When a user presses the knob on a contact gauge, this part drops beside one of two setting pins, and turning the knob then pushes that pin round. Datum is the inner end of the knob's bush; distances are inwards.

It sits on a metal shaft 3.95 mm across with flats 3.2 apart, between the bush's end at 0 and a retaining clip at 2.7 mm. Shaft and part move 3 mm inwards when pressed: a shoulder on the shaft, 4.95 mm across, pushes on the part's outer face. Released, a spring holds the part against the bush.

The pins are 3.2 mm across with rounded tops at 5.5 mm, and circle at radius 16.7. They are live at 380 V, while the knob is touched by hand. Pushing one takes about 1 N.

Sometimes the part will come down on top of a pin. It must then yield without damage, and press lightly enough not to bend anything: 3 N at most. 2,000 a year.

It stands between a live pin and a hand, and it also has to act as a spring. Polycarbonate in a flame-retardant grade does both and can be moulded in one piece.

The hub is 7.5 mm across and 2.7 thick, with a flatted hole for the shaft. From it a leaf 1.2 mm thick reaches to 18.3 mm, tapering from 3 mm wide to 1.6. Only its last 3 mm reach further in, to 4.0 mm. The tip therefore clears the pins by 1.5 mm when released and overlaps them by 1.5 when pressed.

If it lands on a pin, the leaf must bend those 1.5 mm. Over the 13 mm from hub to pin that takes about 3 × 2,300 × 0.4 × 1.5 / 13³ = 1.9 N, and the root sees about 36 MPa, which polycarbonate bears for a moment. The mould parts at the back of the leaf, so there is no undercut.

The part in CadQuery (millimetres):

```python
"""Finger. Of plastic, since it pushes live pins. Its arm is a leaf: pressed onto the top of a pin, it gives with 2 N. z = 0 is the inner face of its hub, 2.7 mm in from the bush's end, and z points outwards. PIN_TOP and the _Z figures count outwards too, with the bush's end at 60."""

import cadquery as cq

PIN_TOP = 54.5
BUSH_Z = 60
STROKE = 3
SHAFT_D = 4
SHAFT_FLAT = 1.6
FINGER_Z, FINGER_L, FINGER_T, FINGER_HUB, PADDLE_L, PADDLE_Z = 57.3, 18.3, 1.2, 7.5, 3, PIN_TOP + STROKE / 2

arm = (
    cq.Workplane("XY", origin=(0, 0, PADDLE_Z - FINGER_Z))
    .polyline([(1.5, 0), (1.3, FINGER_L - 4), (0.8, FINGER_L), (-0.8, FINGER_L), (-1.3, FINGER_L - 4), (-1.5, 0)])
    .close()
    .extrude(FINGER_Z - PADDLE_Z + FINGER_T)
    .edges("|Z and >Y")
    .fillet(0.5)
)
relief = cq.Workplane("XY", origin=(0, 0, PADDLE_Z - FINGER_Z)).box(
    4, FINGER_L - PADDLE_L, FINGER_Z - PADDLE_Z, centered=(True, False, False)
)
hub = cq.Workplane("XY").circle(FINGER_HUB / 2).extrude(BUSH_Z - FINGER_Z)
bore = (
    cq.Workplane("XY")
    .circle((SHAFT_D + 0.1) / 2)
    .extrude(BUSH_Z - FINGER_Z)
    .intersect(cq.Workplane("XY").rect(2 * SHAFT_FLAT + 0.15, 2 * SHAFT_D).extrude(BUSH_Z - FINGER_Z))
)

finger = (
    arm
    .cut(relief)  # only the tip reaches back to the pins
    .union(hub)
    .cut(bore)
)

result = finger
```
